Please design the back shell for a robot's touch screen, which leans back 34 degrees from upright.

Datum: centre of the glass's front face, depth measured rearward, mm. The glass is 412.6 x 242.6 x 2 with 24.3 corners. The display behind it is 300 x 180 and ends at depth 19.5, with four M4 threads in its back on a 75 x 75 square. Glass and display weigh 1.6 kg. Foam tape, 6 wide and squeezed to 1, must seal the glass from behind.

The shell's back rests on a 3 mm plastic pedestal with a 4.76 mm steel plate behind it. Both have screw holes on the same square and two 5.5 holes at x ±37.5, y 0. The pedestal has a 24 mm cable hole in the middle.

One fitter hangs the screen and then drives the screws from behind. It gets wiped and bumped. 300 a year.

A sealing rib, locating pegs and a thin rim in one piece call for injection moulding. I choose PC-ABS for its toughness against knocks.

The shell is 420 x 250 mm and 22 deep, with a 2.5 mm wall and 1.2 mm of play round the glass. The sides taper 2 degrees to leave the mould, and the rear edge is rounded 12 mm.

A continuous rib follows the outline 14 mm in. Its crest lies 3 mm deep: 2 for the glass and 1 for the squeezed tape. It is 1.3 mm thick there and about 1.65 at its root, two thirds of the wall, to limit sink marks on the visible back.

Two pegs, 5.2 mm across and 7 long, pass through the pedestal and 4 mm into the steel. They carry the screen's roughly 20 N while the fitter has both hands on the screws. Four 4.5 mm holes and a 24 mm cable hole complete the back.

CAD program (CadQuery, mm):

```python
"""Screen housing."""

import cadquery as cq

CLEAR = {3: 3.4, 4: 4.5, 5: 5.5, 6: 6.6, 8: 9}  # ISO 273 medium
DRAFT = 0.6
SCREEN_W = 420
SCREEN_H = 250
SCREEN_CORNER = 28
SCREEN_DEPTH, SCREEN_WALL, SCREEN_EDGE_R, GLASS_T = 22, 2.5, 12, 2
RIB_INSET = 14
RIB_T = 1.3
TAPE_SQUEEZED = 1
VESA = 75
SCREEN_CABLE_HOLE = 24
PEG_D, PEG_L = 5.2, 7  # the screen hangs on two pegs while its screws go in


def screen_outline(inset):
    return (
        cq.Sketch()
        .rect(SCREEN_W - 2 * inset, SCREEN_H - 2 * inset)
        .vertices()
        .fillet(SCREEN_CORNER - inset)
        .reset()
    )


def housing_form(wall=0):
    return (
        cq.Workplane("XY")
        .placeSketch(screen_outline(wall))
        .extrude(SCREEN_DEPTH - wall, taper=2)
        .faces(">Z")
        .edges()
        .fillet(SCREEN_EDGE_R - wall)
    )


crest, height = GLASS_T + TAPE_SQUEEZED, SCREEN_DEPTH - SCREEN_WALL - GLASS_T
rib = (
    cq.Workplane("XY", origin=(0, 0, crest))
    .placeSketch(screen_outline(RIB_INSET - RIB_T / 2))
    .extrude(height, taper=-DRAFT)
    .cut(
        cq.Workplane("XY", origin=(0, 0, crest))
        .placeSketch(screen_outline(RIB_INSET + RIB_T / 2))
        .extrude(height, taper=DRAFT)
    )
)

peg = cq.Solid.makeCone(PEG_D / 2, PEG_D / 2 - 0.15, PEG_L)
pegs = (
    cq.Workplane("XY", origin=(0, 0, SCREEN_DEPTH))
    .rarray(VESA, 1, 2, 1)
    .eachpoint(lambda loc: peg.moved(loc), True)
)

holes = (
    cq.Workplane("XY")
    .circle(SCREEN_CABLE_HOLE / 2)
    .rarray(VESA, VESA, 2, 2)
    .circle(CLEAR[4] / 2)
    .extrude(SCREEN_DEPTH + 1)
)

housing = (
    housing_form()
    .cut(housing_form(SCREEN_WALL))
    .union(rib)
    .union(pegs)
    .edges(">Z")
    .chamfer(0.8)
    .cut(holes)
)

result = housing
```
